- Closes the sampling bay of a chemical console. Air-operated valves fill two bottles behind it, and the operator watches them with the door shut.
- The opening is 185 mm wide and 282 high. Positions run from its lower left corner, depths from the front surface.
- Hinge: two upright 4 mm pins, 177 across and 5 deep. The lower one stands 6 above the deck and carries a 0.8 washer. The upper one is dropped in last and reaches 10 below the lintel. The door swings outward 115°.
- A sill behind the opening holds a 25 N catch magnet at 87 across, 13 up, and a reed switch at 14 across, 13 up. Each needs a 12 × 4.5 magnet on the door, with its face 12 deep.
- Bow handle: two M6 screws, 19 across, 109 and 193 up.
- Acid and ammonia fumes, occasional splashes.
- 20 a year.

The operator has to see the bottles through a shut door, in fumes and splashes, so the leaf is tinted clear PVC. It is routed from 10 mm sheet, and the pin holes are drilled into its edges in a jig.

At 180 × 280.2 mm it leaves 2 at the left, 3 at the right, 1 above, and the washer's 0.8 below. The pin axis lies 5 from the edge and from both faces. The corners therefore sweep a radius of 7.1, inside the 8 between pin and frame.

The lower hole is 4.5 across, loose enough to tip the door in over its pin. The upper hole is 4.2, because that pin comes in afterwards.

The magnets sit in recesses 2.5 deep and stand 2 out of the back, which brings their faces to the catch. The catch is 90 from the hinge and the handle 158, so opening takes 25 × 90 / 158 = 14 N.

CAD program (build123d, mm):

```python
"""Small door. The leaf lies flat and centred on the origin, with its front at z = 0 and its top toward +Y.

The constants count across from the console's left side and up from the floor; the opening's lower left corner is at (38, 1078).
"""

from build123d import *

CLEAR = {3: 3.4, 4: 4.5, 5: 5.5, 6: 6.6, 8: 8.5}  # clearance holes
WALL = 12
CORNER = 38  # outside radius of the posts
MID_Z, TOP_Z = 1066, 1390  # undersides of the upper decks
BAY_Z = MID_Z + WALL
MULLION = (223, 278, BAY_Z, TOP_Z)
LINTEL = (CORNER, MULLION[0], 1360, TOP_Z)
DOOR_T = 10
DOOR_GAP = 2
MAGNET_D = 12
MAGNET_T = 4.5
MAGNET_SCREW, MAGNET_PILOT, MAGNET_SINK = (3, 10), 2.4, 0.5  # self-cutting screw, its hole, its head under the magnet's face
SMALL_PULL = (57, 1229, 84)
SMALL_DOOR = (CORNER + DOOR_GAP, MULLION[0] - 3, BAY_Z + 0.8, LINTEL[2] - 1)
PIVOT = (SMALL_DOOR[1] - DOOR_T / 2, DOOR_T / 2)
PIVOT_D = 4
PIVOT_IN = 10
SMALL_STOP = (SMALL_DOOR[0], PIVOT[0] - DOOR_T, BAY_Z, BAY_Z + 26)  # a sill behind the door
SMALL_MAGNET, SMALL_SWITCH = ((x, sum(SMALL_STOP[2:]) / 2) for x in (125, 52))  # far apart, so that the catch can't hold the reed shut
UP, DOWN = (Align.CENTER, Align.CENTER, Align.MIN), (Align.CENTER, Align.CENTER, Align.MAX)


def front(x, z, y=0):
    """A place whose z axis looks along -Y, out of the board's lower edge; that of rear looks out of the upper edge."""
    return Plane((x, y, z), (1, 0, 0), (0, -1, 0)).location


def rear(x, z, y):
    return Plane((x, y, z), (-1, 0, 0), (0, 1, 0)).location


def under(x, y, z):
    """A place whose z axis is turned over."""
    return Pos(x, y, z) * Rot(0, 180, 0)


def mid(panel):
    return (panel[0] + panel[1]) / 2, (panel[2] + panel[3]) / 2


def span(panel):
    return panel[1] - panel[0], panel[3] - panel[2]


def pull_screws(pull):
    return [(pull[0], pull[1] + side * pull[2] / 2) for side in (-1, 1)]


def board(panel, thickness=WALL, radius=0):
    """A centred plate under z = 0. Gives its face, on which places count as on the machine."""
    with BuildSketch() as outline:
        RectangleRounded(*span(panel), radius) if radius else Rectangle(*span(panel))
    extrude(outline.sketch, amount=-thickness)
    return Pos(*mid(panel)).inverse()


def magnet_seat(pole):
    """Recess and pilot hole for a screwed-on magnet, whose face lies in pole."""
    bore(MAGNET_D + 0.2, -MAGNET_T, 0, pole)
    bore(MAGNET_PILOT, -MAGNET_SINK - MAGNET_SCREW[1] - 0.5, 0, pole)


def drill(face, places, d, depth=WALL):
    with Locations(*[face * Pos(*place) for place in places]):
        Cylinder(d / 2, depth, align=DOWN, mode=Mode.SUBTRACT)


def barrel(d, z0, z1, at=Location(), mode=Mode.ADD):
    with Locations(at * Pos(0, 0, z0)):
        Cylinder(d / 2, z1 - z0, align=UP, mode=mode)


def bore(d, z0, z1, at=Location()):
    barrel(d, z0, z1, at, Mode.SUBTRACT)


with BuildPart() as part:
    face = board(SMALL_DOOR, DOOR_T)
    drill(face, pull_screws(SMALL_PULL), CLEAR[6])
    for place in (SMALL_MAGNET, SMALL_SWITCH):
        magnet_seat(face * under(*place, -WALL))
    drill(face * front(PIVOT[0], -PIVOT[1], SMALL_DOOR[2]), [(0, 0)], PIVOT_D + 0.5, PIVOT_IN)  # loose enough to tip the door in
    drill(face * rear(PIVOT[0], -PIVOT[1], SMALL_DOOR[3]), [(0, 0)], PIVOT_D + 0.2, PIVOT_IN + 4)

result = part.part
```
